The volume dial of a pipette is a plastic moulding that must grip a steel spindle at any angle, because calibration means shifting one against the other and fixing them again. This insert, inside the plastic, makes that joint.

Heights are from the spindle's upper end:
- The spindle is 4 mm across and tapped M2.5 in its end.
- The dial's plastic round the insert is only 8.5 mm across up to 0.55 mm, and 11.4 mm above that.
- A cap closes the space at 4.4 mm over the screw, whose 2.5 mm high head must fit below it.
- Fingers can apply 150 N mm at the end of the range without the joint slipping.
- The thumb may press with 45 N along the spindle.
- The joint is opened about once a year.
- 3,000 a year.

Any angle means friction, not a key or a flat. Plastic would creep under a lasting clamp load, so the hub is brass, turned from bar.

It is a cup, 6.5 mm across and 4 mm high. A 4.05 mm bore, 2.5 mm deep, centres it on the spindle. The remaining 1.5 mm is a web with a 2.7 mm hole, which an M2.5 screw clamps onto the spindle's end. The web and the 2.5 mm head together take 4 mm of the 4.4 mm available.

At 800 N of screw force and a friction of 0.15, the ring of contact at about 1.7 mm radius holds some 200 N mm, without counting the screw's head. The pressure there is about 117 MPa. The thumb's 45 N adds only 7 MPa.

The outside is to be knurled, so that the plastic moulded round it cannot turn. At 6.5 mm it leaves 1 mm of plastic where the dial is narrowest.

The part in build123d (millimetres):

```python
"""Dial hub. z = 0 is its lower end, 2.5 mm below the spindle's upper end. The knurl outside is not drawn. Half a turn of the M2.5 screw frees it from the spindle, for calibration."""

from build123d import *

POST_SCREW = 2.5
JOURNAL_D = 4
DIAL_HUB_D = 6.5
DIAL_HUB_H = 4
DIAL_HUB_SEAT = 2.5
profile = [(JOURNAL_D + 0.05, 0), (DIAL_HUB_D, 0), (DIAL_HUB_D, DIAL_HUB_H), (POST_SCREW + 0.2, DIAL_HUB_H), (POST_SCREW + 0.2, DIAL_HUB_SEAT), (JOURNAL_D + 0.05, DIAL_HUB_SEAT)]

with BuildPart() as part:
    with BuildSketch(Plane.XZ):
        Polygon(*[(d / 2, z) for d, z in profile], align=None)
    revolve()

result = part.part
```
